- A carrier for two electrical units above a robot's battery. Coordinates are from the robot's middle, x right as seen from the front and y rearward, in mm.
- It rests on four 12.7 mm posts with M6 threads in their ends, at (±160, -104) and (±140, 78). The battery's top is 15 mm below the post ends.
- Motor driver: 0.45 kg, centred at (-66, 0), held by M4 screws on a 70 x 140 pattern. There is no access from below once it is in place.
- Power board: 110 x 110, centred at (55, 0), with holes on a 100 mm square. It needs at least 5 mm of air underneath.
- Leads drop past the driver's front, from y = -81 forward, between x = -110 and 110.
- Plugs are pushed in with up to 50 N.
- Indoors; 200 a year.

Pushing plugs home loads this plate more than the units do. In 3.04 mm steel, 168 mm deep between its long edges, 50 N in the middle of a 320 mm span bends it by 50 × 320³ / (48 × 210,000 × 393) = 0.4 mm. That is far from the battery, so it needs no flanges and stays a flat laser-cut blank, powder coated.

The front edge stops at y = -78 to let the leads drop. Only two ears run on to y = -116, to reach the front posts.

As nobody can hold a nut underneath, the driver's four holes are 5.4 mm, for clinch nuts pressed in beforehand. The board's 4.2 mm holes take 10 mm clinch standoffs, which leave 7 mm of air above the plate. The post holes are 6.6 mm, so the M6 screws can take up small errors in the posts.

The model, in build123d:

```python
"""Bridge."""

from build123d import *

LEFT, RIGHT = FRONT, REAR = SIDES = (-1, 1)  # signs of x and of y
SLAB = 6.35
PLATE = 3.04
CLEARANCE = {3: 3.4, 4: 4.5, 5: 5.5, 6: 6.6}
CLINCH = {4: (5.4, 7.9), 5: (6.4, 8.7)}  # hole, body
STANDOFF_HOLE = 4.2
BASE_Z = 100
PILLAR_LENGTH = 291
POST_LENGTH = 180
BASE_TOP = BASE_Z + SLAB
DECK_Z = BASE_TOP + PILLAR_LENGTH
DECK_TOP = DECK_Z + PLATE
BRIDGE_Z = BASE_TOP + POST_LENGTH
BRIDGE_TOP = BRIDGE_Z + PLATE
BRIDGE_OUTLINE = [(118, -78), (148, -116), (174, -116), (152, 90)]  # one half
POSTS = [(s * x, y) for x, y in ((160, -104), (140, 78)) for s in SIDES]
UNITS = {  # flanged boxes: centre and level, size, screw pattern
    "Contactor": ((-55, -128, BASE_TOP), (44, 40, 55), (58, 0)),
    "Safety relay": ((45, -130, BASE_TOP), (96, 45, 100), (110, 0)),
    "Motor driver": ((-66, 0, BRIDGE_TOP), (97, 126, 31), (70, 140)),
    "Computer": ((-75, 20, DECK_TOP), (130, 140, 50), (100, 154)),
    "Converter": ((-72, 150, DECK_TOP), (60, 70, 32), (74, 0)),
    "Speaker": ((80, 165, DECK_TOP), (60, 30, 34), (74, 0)),
    "Main fuse": ((0, 197, DECK_Z), (52, 22, 22), (66, 0)),  # hangs under the deck, behind the rear hatch
}
POWER_BOARD_AT, POWER_BOARD, CONTROL_BOARD_AT, CONTROL_BOARD, BOARD_INSET = (55, 0), (110, 110), (78, -25), (120, 90), 5


def pattern(centre, dx, dy):
    """The corners of a rectangle, or the ends of a line if one side is 0."""
    return sorted({(centre[0] + s * dx / 2, centre[1] + e * dy / 2) for s in SIDES for e in SIDES})


def mirrored(half):
    return half + [(-x, y) for x, y in reversed(half)]


def outline_of(points, radius=0, plane=Plane.XY):
    with BuildSketch() as sketch:
        add(Face(Wire.make_polygon(points)))
        if radius:
            fillet(sketch.vertices(), radius)
    return plane * sketch.sketch


UNIT_SCREWS = {name: pattern(at, *screws) for name, (at, _, screws) in UNITS.items()}
POWER_SCREWS, CONTROL_SCREWS = (pattern(at, size[0] - 2 * BOARD_INSET, size[1] - 2 * BOARD_INSET) for at, size in ((POWER_BOARD_AT, POWER_BOARD), (CONTROL_BOARD_AT, CONTROL_BOARD)))


def pierced(*sets):
    """Round holes in the sketch in hand: (diameter, points), ..."""
    for d, points in sets:
        with Locations(*points):
            Circle(d / 2, mode=Mode.SUBTRACT)


with BuildPart() as part:
    with BuildSketch():
        add(outline_of(mirrored(BRIDGE_OUTLINE), 8))
        pierced((CLEARANCE[6], POSTS), (CLINCH[4][0], UNIT_SCREWS["Motor driver"]), (STANDOFF_HOLE, POWER_SCREWS))
    extrude(amount=PLATE)

result = part.part
```
